Background: the nose of a robot vacuum rests on one small roller in a swivelling fork. The robot drives at 0.3 m/s and often turns on the spot.

What the roller has to suit:
- a fixed steel pin, 3 mm in diameter, whose axis is 10 mm above the floor;
- fork cheeks 15.8 mm apart at the pin and 15.6 mm at the roof;
- a fork roof 20.9 mm above the floor, and 10.9 mm of room ahead of and behind the pin's axis;
- 4 N in steady running, and 24 N for a moment at a door sill;
- dust and hair, no lubrication, no marks on the floor.

We need 150,000 a year.

With the pin 10 mm up, the roller's largest radius is 10 mm. I make it a barrel that falls to 7.8 mm at both ends: it touches the floor near its middle, so no edge scrubs when the fork swings round.

It turns about five times a second, dry, on steel. Acetal suits that, and the pressure is low: 24 N over 3 × 15 mm is 0.5 MPa. The bore is 3.2 mm, and a width of 15 mm leaves at least 0.3 mm at each cheek.

A solid barrel this thick would sink as it cools and take long to mould. So I core it from both faces and leave a hub with 1.6 mm of wall, the rim and a 2 mm web in the middle. The mould parts at the crown, where the diameter is largest, and both halves draw freely.

CAD program (CadQuery, mm):

```python
"""Caster roller. A barrel, cored out from both faces. z runs along the pin's axis; the origin is the roller's centre, 10 mm above the floor in use."""

import math

import cadquery as cq

CASTER_R = 10
CASTER_W = 15

half = CASTER_W / 2
barrel = (
    cq.Workplane("XZ")
    .moveTo(CASTER_R - 2.2, -half)
    .threePointArc((CASTER_R, 0), (CASTER_R - 2.2, half))
    .lineTo(1.6, half)
    .lineTo(1.6, -half)
    .close()
    .revolve(360, (0, 0), (0, 1))
)

# The pocket's walls lean in by 1 degree towards its floor.
lean = (half - 1) * math.tan(math.radians(1))
pocket = (
    cq.Workplane("XZ")
    .polyline([
        (3.2 + lean, 1),
        (CASTER_R - 3.4 - lean, 1),
        (CASTER_R - 3.4, half),
        (3.2, half),
    ])
    .close()
    .revolve(360, (0, 0), (0, 1))
)

result = barrel.cut(pocket).cut(pocket.mirror("XY"))
```
